On a small drill press the work table hangs from a 47.95 mm round column, and this part must let it slide and swing, then hold it at any height. Measured from the column's axis, and up from the tilt axis that crosses it, the table bears on a flat face 45 mm in front, turns there on an M12 bolt that enters 17.5 mm, and carries 800 N at 126.5 mm; a hand-turned M8 screw, 32 mm long under its collar, crosses 36.5 mm behind and 2 mm up; and an 8 mm wide angle scale of 26.5 mm inside radius is held by 2 mm studs, 53 degrees either side of the top and 4.5 mm behind the face. The table's top lies at 27 mm, and nothing may rise above it within 85 mm of the drill's axis; 5,000 a year, for dusty rooms.

Any height and any direction means holding by friction, so I use a split collar, 58 mm long with a 6.5 mm wall. The load tips it with 800 N × 126.5 mm = 101 N m, which presses each end on the column with 101 N m / 58 mm = 1.7 kN. On an oily column, with friction of 0.1, that holds about 350 N. The clamp must supply the other 450 N, which needs a test.

A 2 mm slit at the rear lets the collar close. The screw passes freely through the near lug and threads into the far one.

In front a 53 mm disc carries the table, and its rim the scale. The table pulls at the bolt with 800 N × 81.5 mm / 26.5 mm = 2.5 kN, easy for M12.

The collar ends 2 mm above the table's top, but 96 mm from the drill.

Sand-cast iron gives collar, lugs and disc in one piece. It is slit last, after boring.

The model, in build123d:

```python
"""Table bracket."""

from math import cos, hypot, radians, sin, tan
from build123d import *

X, Y, Z = Vector(1, 0, 0), Vector(0, 1, 0), Vector(0, 0, 1)
CUT = Mode.SUBTRACT
SIDES = (-1, 1)
CLEAR = {3: 3.4, 4: 4.5, 5: 5.5, 6: 6.6, 8: 9, 10: 10.5, 12: 12.5}  # clearance holes
DRAFT = 1.5
FILLET = 3
STOCK = 2
LEAN = tan(radians(DRAFT))
SPOT_FACE = 0.5
COLUMN_D = 48
COLLAR_D = 61  # round the column
TILT_X = 45
TILT_D = 53
TILT_NECK_D = 49
TILT_NECK_R = 6
BRACKET_HALF, BRACKET_LEAD_IN, SLIT, CLAMP_SPOT_D = 29, 1.2, 2, 16
CLAMP_X, CLAMP_H, CLAMP_HALF, CLAMP_LUG_D = -36.5, 2, 16, 21
TILT_SCALE_W = 8
TILT_RIVET_ANGLE = 53
TILT_SCALE_X = TILT_X - TILT_SCALE_W / 2 - 0.5
STUD_D = 2
STUD_DEPTH = 7


def level(z):
    """Plan view at a height: (x, y), facing up."""
    return Plane.XY.offset(z)


def side(y):
    """Side view: (x, z), facing -y."""
    return Plane.XZ.offset(-y)


def front(x):
    """Front view: (y, z), facing +x."""
    return Plane.YZ.offset(x)


def polar(radius, angle):
    return radius * cos(radians(angle)), radius * sin(radians(angle))


def outline(plane, *corners):
    """A polygon; a corner's third number rounds it."""
    with BuildSketch(plane) as sketch:
        with BuildLine():
            Polyline(*[c[:2] for c in corners], close=True)
        make_face()
        for u, v, radius in (c for c in corners if len(c) == 3 and c[2]):
            fillet(sketch.vertices().sort_by_distance((u, v, 0))[0], radius)
    return sketch.sketch


def panel(plane, u0, u1, v0, v1, radius=0):
    return outline(plane, (u0, v0, radius), (u1, v0, radius), (u1, v1, radius), (u0, v1, radius))


def slot(plane, a, b, width):
    with BuildSketch(plane) as sketch:
        SlotCenterPoint(((a[0] + b[0]) / 2, (a[1] + b[1]) / 2), b, width)
    return sketch.sketch


def disc(at, way, d):
    with BuildSketch(Plane(at, z_dir=way)) as sketch:
        Circle(d / 2)
    return sketch.sketch


def block(x0, x1, y0, y1, z0, z1, mode=Mode.ADD):
    extrude(panel(level(z0), x0, x1, y0, y1), z1 - z0, mode=mode)


def boss(at, way, d, length, draft=0):
    extrude(disc(at, way, d), length, taper=draft)


def bore(at, way, d, depth):
    bores([at], way, d, depth)


def bores(places, way, d, depth):
    extrude([disc(at, way, d).face() for at in places], depth, mode=CUT)


def turned(*profile, at=(0, 0, 0), way=Z, mode=Mode.ADD):
    """Revolves (radius, height) corners about an axis."""
    frame = Plane(at, z_dir=way)
    revolve(outline(Plane(at, x_dir=frame.x_dir, z_dir=-frame.y_dir), *profile), Axis(at, way), mode=mode)


def lead_in(at, way, d, size=0.5):
    """Chamfers the mouth of a hole that runs along way."""
    turned((0, 0), (d / 2 + size, 0), (d / 2 - size, 2 * size), (0, 2 * size), at=at, way=way, mode=CUT)


def edges_at(part, axis, value):
    """The edges that lie in a plane across an axis."""
    return [e for e in part.edges() if all(abs((e @ t).dot(axis) - value) < 0.001 for t in (0, 0.4, 1))]


STUD_WAYS = [Vector(0, *polar(1, 90 + s * TILT_RIVET_ANGLE)) for s in SIDES]


def bracket_casting():
    """Parted on y = 0, and solid: the column's hole is bored afterwards."""
    r, ends, face = TILT_D / 2, BRACKET_HALF, TILT_X + STOCK + 0.5
    with BuildPart() as bracket:
        extrude(slot(side(0), (CLAMP_X, CLAMP_H), (-12, CLAMP_H), CLAMP_LUG_D + 1), CLAMP_HALF + SPOT_FACE, taper=2)
        fillet(edges_at(bracket, Y, -CLAMP_HALF - SPOT_FACE), 2.4)
        with BuildPart() as collar:
            boss((0, 0, -COLLAR_D), Z, COLLAR_D, 2 * COLLAR_D)
            boss((0, 0, 0), X, TILT_NECK_D, TILT_X)
            fillet(collar.edges(Select.NEW), TILT_NECK_R)
            for end in (Plane((0, 0, s * ends), z_dir=(0, LEAN, -s)) for s in SIDES):
                split(bisect_by=end)
                fillet(edges_at(collar, end.z_dir, end.origin.dot(end.z_dir)), 1.5)
        split(bisect_by=Plane.XZ)
        fillet([e for e in bracket.edges() if e.center().X < 0 and abs(e.center().Z - CLAMP_H) < CLAMP_LUG_D / 2 + 1
                and all(abs(hypot((e @ t).X, (e @ t).Y) - COLLAR_D / 2) < 0.01 for t in (0, 0.5, 1))], FILLET)
        mirror(about=Plane.XZ)
        # The disc that the table tilts on
        turned((0, TILT_X - 12), (r - 3, TILT_X - 12), (r, TILT_X - 9, 1), (r, face + 1), (0, face + 1), way=X)
        for s in SIDES:
            split(bisect_by=Plane((face, 0, 0), z_dir=(-1, s * LEAN, 0)))
        # Stock for the clamp screw's seat
        boss((CLAMP_X, -CLAMP_HALF - SPOT_FACE, CLAMP_H), -Y, CLAMP_SPOT_D - 0.2, STOCK - SPOT_FACE, 10)
    return bracket.part


with BuildPart() as bracket:
    add(bracket_casting())
    split(bisect_by=front(TILT_X), keep=Keep.BOTTOM)
    bore((0, 0, -BRACKET_HALF), Z, COLUMN_D, 2 * BRACKET_HALF)
    lead_in((0, 0, -BRACKET_HALF), Z, COLUMN_D, BRACKET_LEAD_IN)
    for way in STUD_WAYS:
        bore(X * TILT_SCALE_X + way * TILT_D / 2, -way, STUD_D, STUD_DEPTH)
    # The clamp screw passes the near half of the lug and draws the far half across the slit.
    block(CLAMP_X - CLAMP_LUG_D, 0, -SLIT / 2, SLIT / 2, -BRACKET_HALF - 1, BRACKET_HALF + 1, CUT)
    bore((CLAMP_X, -CLAMP_HALF, CLAMP_H), -Y, CLAMP_SPOT_D, CLAMP_HALF)
    bore((CLAMP_X, 0, CLAMP_H), -Y, CLEAR[8], CLAMP_HALF)
    bore((CLAMP_X, 0, CLAMP_H), Y, 8, 2 * CLAMP_HALF)
    bore((TILT_X, 0, 0), -X, 12, TILT_X)

result = bracket.part
```
